If a robot's turning frame runs past its range, this part meets a block on the fixed base and stops it. All heights are measured down from the flat seat under the frame.

- The frame has a 36 mm bore, 50 mm deep, going up from the seat, with a 0.8 mm chamfer at its mouth. An M10 tapped hole enters the bore from the side, 27 mm above the seat.
- The block's top is 81 mm below the seat, and its top edge is rounded by 4 mm. Other metal on the base comes up to 127 mm below the seat and must be cleared.
- The bore is 278 mm from the turning axis. The drive can push with 7,750 N m, either way, without leaving a permanent bend.
- A hit at speed may bend the part, so it must be replaceable from below. With the frame at zero, the bore is over a channel in the base, 84 mm wide, open to the outside and free down to 225 mm below the seat.
- Coolant splash; 1,500 a year.

7,750 N m at 278 mm is 27.9 kN sideways. The pin reaches 117 mm below the seat: 36 mm past the block's top, and 10 mm clear of the metal beneath. With the force at the very tip, the root of the shank bends with 27.9 × 117 = 3,260 N m. At 35.85 mm diameter that is about 720 MPa, so plain steel would take a set. I use 42CrMo4, quenched and tempered to 36 HRC, which yields at roughly 900 MPa.

The pin is turned from bar. A 42 mm collar bears on the seat, and the end that meets the block is 38 mm. Both shoulders have 0.8 mm fillets against cracking; the one at the seat fits the bore's chamfer. The shank has 0.15 mm of play, which takes the growth from hardening, and the side screw holds it. Zinc plating keeps off rust. To change the pin, turn the frame to zero and loosen the screw: the 48 mm shank then drops out of the bore, with the tip at 165 mm, 60 mm above the channel's floor.

CAD program (CadQuery, mm):

```python
"""Stop pin, upright along z: its tip is at z = 0, and the seat under the frame at z = 117."""

import cadquery as cq

STOP_PIN = [(38, 0, 46), (42, 46, 117), (35.85, 117, 165)]  # steps of (diameter, from, to)
EDGE = 1  # chamfer on each proud corner
STOP_PIN_FILLET = 0.8  # at both shoulders

tip, collar, stem = [
    cq.Workplane("XY", origin=(0, 0, start)).circle(d / 2).extrude(end - start)
    for d, start, end in STOP_PIN
]

pin = (
    tip.faces("<Z").edges().chamfer(EDGE)
    .union(collar.faces("<Z or >Z").edges().chamfer(EDGE))
    .union(stem.faces(">Z").edges().chamfer(EDGE))
)

# the inner corner of each shoulder lies inside the collar's chamfer
d, *shoulders = max(STOP_PIN)
result = (
    pin.edges("%CIRCLE")
    .filter(lambda e: any(abs(e.Center().z - z) < 0.1 for z in shoulders) and e.radius() < d / 2 - EDGE - 0.1)
    .fillet(STOP_PIN_FILLET)
)
```
